Your part is the arm between the hub and the ball knob of a spindle brake on a dividing head. The operator pulls the knob to lock the spindle before every cut, with 150 N as a rule and 200 N at most.

All distances are from the hub's axis, at right angles to it. The hub is 26 mm across. It has a flat seat 14 mm across at 10 mm from the axis, and from there a 10 mm hole runs straight through to the far side.

The knob is a bought ball, 25 mm across, with an M8 thread 11 mm deep in a hole of 14.5 mm. The ball's centre lies 10 mm beyond the face that it seats on, and has to be 60 mm from the axis to give the torque we need.

The joint in the hub must never work loose. Coolant and chips get everywhere here. Please plan on 600 a year.

The knob's place fixes the length: 60 mm, less 10 mm to the hub's seat and 10 mm inside the ball, leaves an arm of 40 mm.

It is a plain round part, so it is turned from 42CrMo4 bar and blackened. The arm is 12 mm across and ends in a shoulder on the hub's 14 mm seat.

Behind the shoulder a stud of 10.03 mm is pressed into the 10 mm hole. The 0.03 mm of squeeze holds it without a thread that could work loose. It is 20 mm long, twice its diameter, and ends 3 mm inside the hub's far side. A 1 mm chamfer starts it in the hole.

Bending is highest where the stud leaves the hub. At 200 N it is 200 × 50 / 98 = 102 MPa, which this steel carries easily.

For the knob there are 8 mm of M8 thread, with a 3 mm relief before it, so that the ball screws down fully onto the arm's shoulder.

CAD program (OpenSCAD, mm):

```openscad
// Brake handle. z = 0 is the shoulder on the hub's seat, 10 mm from the hub's axis; z runs toward the knob.

$fn = 96;

THREAD_RELIEF = 3;
PRESS = 0.03;
HANDLE_D = 12;
HANDLE_L = 40;
HANDLE_STUD_D = 10;
HANDLE_STUD = 20;
KNOB_THREAD = 11;

// The point at a distance from one corner towards another.
function towards(from, to, distance) =
    let (a = [from[0], from[1]], b = [to[0], to[1]])
    a + (b - a) / norm(b - a) * distance;

// The corners [r, z] of a turned section; a third number is a chamfer.
function chamfered(points) = [
    for (i = [0 : len(points) - 1])
        let (
            n = len(points),
            before = points[(i + n - 1) % n],
            p = points[i],
            after = points[(i + 1) % n]
        )
        each len(p) > 2
            ? [towards(p, before, p[2]), towards(p, after, p[2])]
            : [p]
];

HANDLE = [
    [0, -HANDLE_STUD],
    [(HANDLE_STUD_D + PRESS) / 2, -HANDLE_STUD, 1],
    [(HANDLE_STUD_D + PRESS) / 2, 0],
    [HANDLE_D / 2, 0],
    [HANDLE_D / 2, HANDLE_L],
    [3, HANDLE_L],
    [3, HANDLE_L + THREAD_RELIEF],
    [4, HANDLE_L + THREAD_RELIEF],
    [4, HANDLE_L + KNOB_THREAD, 1],
    [0, HANDLE_L + KNOB_THREAD],
];

rotate_extrude()
    polygon(chamfered(HANDLE));
```
